A slip clutch protects the worm drive that swings a rover's leg. A bronze worm wheel is squeezed between a hub's flange and this loose piece, which must turn with the hub; 40 a year.

Datum: wheel's middle, z along its axis.

- Worm wheel: bore 22, side face at z = 4. The flange on its other side is 29 across, and both faces should rub at the same radius.
- Hub: M16 thread through the middle, with two flats 13.9 apart.
- Disc spring: 31.5 outside, 16.3 bore. Its outer edge presses on this piece with 1700 N.
- Worm: 14 across, axis square to z and 21 from it, level with z = 0. It must never touch.
- The clutch slips at 5.2 N m, half of it through each face.
- Greased, −40 °C.

Two needs pull against each other: the spring wants a seat 31.5 across, while the worm leaves little room beside the wheel. A ring of 32 with a bevel serves both. Its rubbing face ends at 29, like the flange, and the edge then slopes away at 45°. The nearest point stays 0.4 mm off the worm.

The face rubs from 22 to 29 across, 280 mm², so 1700 N gives 6 MPa. With both faces at a mean radius of 12.75, slipping at 5.2 N m needs a friction of 0.12, fair for greased metal.

The bore is 16.1 with two flats 14 apart, 0.05 clear of the hub's on each side. The ring can slide as the spring is set, yet hardly rocks. Its 2.6 N m presses on the ends of those flats with about 330 N each, so I take 7075 aluminium, 2 mm thick, turned and then broached.

The model, in CadQuery:

```python
"""Pressure ring. Its rubbing face lies on z = 0 here, which is z = 4 from the wheel's middle."""

import cadquery as cq

CLUTCH_FLANGE = (29, 2)
CLUTCH_FLAT = 7  # from the axis; two flats drive the pressure ring
CLUTCH_RING = (32, 2)
CLUTCH_RING_BORE = 16.1


def double_d(d, flat, height):
    outline = cq.Workplane("XY").rect(2 * flat, d).extrude(height)
    return cq.Workplane("XY").circle(d / 2).extrude(height).intersect(outline)


face, rim = CLUTCH_FLANGE[0] / 2, CLUTCH_RING[0] / 2
bore = double_d(CLUTCH_RING_BORE, CLUTCH_FLAT, CLUTCH_RING[1])
blank = cq.Workplane("XY").circle(rim).extrude(CLUTCH_RING[1]).faces("<Z").edges().chamfer(rim - face)
pressure_ring = blank.cut(bore)

result = pressure_ring
```
